In a spray drone's pump module, three hand-tightened unions join a pipe cross to two pumps and the tank outlet. The tail is the part that stays on the pump or outlet.

- Datum: the face of the cross's branch, z toward the pump.
- The branch has a smooth 28 mm bore. An O-ring 24 × 2 seals there.
- An M36 × 1.5 union nut pulls the tail in. Its floor bears at z = 4 and has a 26.4 mm hole.
- The pump's face is at z = 12, with an M24 × 1.5 port 11.6 mm deep. A flat seal, 16 × 23.5 × 2 mm, lies at its bottom.
- The nut has to be on the tail before the tail is screwed home, and then hides its outside.
- One of the three passes 16 L/min of pesticide mix.
- 1,200 a year.

With the nut in the way there is nothing outside for a spanner to grip. So the bore itself is a hexagon, 14.1 mm across flats, and a key through it tightens the tail. It leaves about 170 mm² for the liquid, so 16 L/min flows at 1.6 m/s.

From the cross outward come these steps:

- A 27.8 mm spigot, 8 mm long, enters the branch. Its groove is 24.6 mm in diameter and squeezes the O-ring from 2 to about 1.7 mm.
- A collar of 33.5 mm, 4 mm thick, takes the nut's pull and still passes through the nut's thread.
- A 26 mm neck runs through the nut's hole and stops against the pump's face.
- The M24 end is 10 mm long, thread and relief together. It leaves 1.6 mm for the 2 mm flat seal, a squeeze of one fifth.

All of it is round, so it is turned from acetal bar, and the hexagon is broached.

The model, in build123d:

```python
"""Union tail. Its bore is a hexagon, so a key tightens it on its seal."""

from functools import cache
from build123d import *

UNION_BORE = 28
TAIL_COLLAR = 4
TAIL_NECK_D = 26
TAIL_L = 12
TAIL_THREAD_D = 24
TAIL_KEY = 14


def outline(corners, plane=Plane.XY):
    """A face through corners (x, y) or (x, y, radius)."""
    with BuildSketch() as sketch:
        with BuildLine():
            FilletPolyline(*[c[:2] for c in corners], radius=[c[2] if len(c) > 2 else 0 for c in corners], close=True) if any(len(c) > 2 for c in corners) else Polyline(*corners, close=True)
        make_face()
    face = sketch.sketch.face()
    return plane * (face if face.normal_at().Z > 0 else -face)


def spin(corners, mode=Mode.ADD):
    """Revolves corners (radius, z) about Z, in the piece that is being built."""
    revolve(outline(corners, Plane.XZ), Axis.Z, mode=mode)


RING_GROOVE = (24.6, -5.4, -2.75)  # O-ring 24 x 2
TAIL_SPIGOT, TAIL_COLLAR_D, TAIL_THREAD_L, TAIL_RELIEF = 8, 33.5, 10, (21.8, 2.65)


@cache
def union_tail_blank():
    spigot, (groove, g0, g1), (relief, width), end = UNION_BORE / 2 - 0.1, RING_GROOVE, TAIL_RELIEF, TAIL_L + TAIL_THREAD_L
    with BuildPart() as tail:
        spin([(TAIL_KEY / 2, -TAIL_SPIGOT), (spigot - 0.6, -TAIL_SPIGOT), (spigot, 0.6 - TAIL_SPIGOT), (spigot, g0), (groove / 2, g0), (groove / 2, g1), (spigot, g1), (spigot, 0), (TAIL_COLLAR_D / 2, 0), (TAIL_COLLAR_D / 2, TAIL_COLLAR),
              (TAIL_NECK_D / 2, TAIL_COLLAR), (TAIL_NECK_D / 2, TAIL_L), (relief / 2, TAIL_L), (relief / 2, TAIL_L + width), (TAIL_THREAD_D / 2, TAIL_L + width), (TAIL_THREAD_D / 2, end - 1), (TAIL_THREAD_D / 2 - 1, end), (TAIL_KEY / 2, end)])
    return tail.part


with BuildPart() as tail:
    add(union_tail_blank())
    with BuildSketch(Plane.XY.offset(-TAIL_SPIGOT)):
        RegularPolygon(TAIL_KEY / 2 + 0.05, 6, major_radius=False)
    extrude(amount=TAIL_SPIGOT + TAIL_L + TAIL_THREAD_L, mode=Mode.SUBTRACT)

result = tail.part
```
